Inside a servo's position sensor, a spring wiper must turn with the shaft, insulated from it and always at the same angle. Take the shaft's axis and the underside of its head as datum: the head is 1.8 mm across and 0.6 mm high with a flat 0.6 mm from the axis toward +x, a 1 mm shaft continues upward to a fixed bush face, 2.2 mm across, at z = 1.3, and the pocket is 5.6 mm wide with its roof at z = 1.55 and the resistive track at z = -0.9. The wiper, 0.08 mm thick, lies under this part and has two 0.55 mm holes at (-1.9, 1.05) and (-1.9, -0.55) in a frame turned 37 degrees anticlockwise from the flat's; its fingers push up with 0.14 N in all while it swings 94 degrees each way. 100,000 a year are required.

Insulation, a press fit and a fixing for thin strip all point to plain PA6, moulded. A disc 5.2 mm across and 0.7 mm thick backs the wiper and turns freely in the pocket. A 2.8 mm hub rises to 1.3 mm, where the fingers' push holds it against the bush. That sets the height over the track.

The shaft's head enters a bore that is 0.03 mm tight, a stretch of 1.7% that unfilled nylon bears. The bore has a matching flat with a ramp at its mouth, so the carrier goes on one way only and the sensor needs no adjusting. Above the head the hole narrows to 1.05 mm round the shaft.

Two 0.5 mm pegs, set at the 37 degree turn, pass through the wiper and are heat staked to heads 0.9 mm across and 0.25 mm high. They need no extra parts and stay 0.57 mm clear of the track.

The model, in build123d:

```python
"""Wiper carrier. The two pegs are heat staked over the wiper; as moulded they are plain and longer."""

import math
from build123d import *

PLAY = 0.05
LEAD_IN = 0.15
PRESS = 0.03
SHAFT_D = 1
SHAFT_HEAD, SHAFT_HEAD_HEIGHT, HEAD_FLAT = 1.8, 0.6, 0.6
CARRIER_D = 5.2
CARRIER = 0.7
CARRIER_HUB_D = 2.8
CARRIER_HEIGHT = 1.3
PEG_D, PEG_HEAD_D, PEG_HEAD, PEGS = 0.5, 0.9, 0.25, [(-1.9, 1.05), (-1.9, -0.55)]
WIPER = 0.08
WIPER_TURN = 37  # degrees anticlockwise from the flat's frame to that of the wiper's holes
BASE = (Align.CENTER, Align.CENTER, Align.MIN)
HANG = (Align.CENTER, Align.CENTER, Align.MAX)


def bore(d, z_mouth, z_end, lead_in=LEAD_IN):
    """A round hole along z with a lead-in at its mouth, as a solid to subtract."""
    way = math.copysign(lead_in, z_end - z_mouth)
    with BuildPart() as hole:
        with BuildSketch(Plane.XZ):
            Polygon((0, z_mouth), (d / 2 + lead_in, z_mouth), (d / 2, z_mouth + way), (d / 2, z_end), (0, z_end), align=None)
        revolve(axis=Axis.Z)
    return hole.part


def keyed_bore(d, flat, z_flat, z_end, tight):
    """A tight bore from z = 0 whose flat, toward +x, begins at z_flat with a ramp, as a solid to subtract."""
    ramp = d / 2 + PLAY - flat
    with BuildPart() as hole:
        add(bore(d - tight, 0, z_end, PLAY))
        with BuildSketch(Plane.XZ):
            Polygon((d / 2 + PLAY, z_flat), (d, z_flat), (d, z_end), (flat - tight / 2, z_end), (flat - tight / 2, z_flat + ramp), align=None)
        extrude(amount=d, both=True, mode=Mode.SUBTRACT)
    return hole.part


staked = True

with BuildPart() as carrier:
    Cylinder(CARRIER_D / 2, CARRIER, align=BASE)
    Cylinder(CARRIER_HUB_D / 2, CARRIER_HEIGHT, align=BASE)
    with Locations(Rot(Z=WIPER_TURN)):
        with Locations(*PEGS):
            Cylinder(PEG_D / 2, WIPER + (0 if staked else PEG_HEAD * (PEG_HEAD_D / PEG_D) ** 2), align=HANG)
            if staked:
                with Locations((0, 0, -WIPER)):
                    Cylinder(PEG_HEAD_D / 2, PEG_HEAD, align=HANG)
    add(keyed_bore(SHAFT_HEAD, HEAD_FLAT, -LEAD_IN, SHAFT_HEAD_HEIGHT, PRESS), mode=Mode.SUBTRACT)
    add(bore(SHAFT_D + PLAY, SHAFT_HEAD_HEIGHT, CARRIER_HEIGHT, PLAY), mode=Mode.SUBTRACT)

result = carrier.part
```
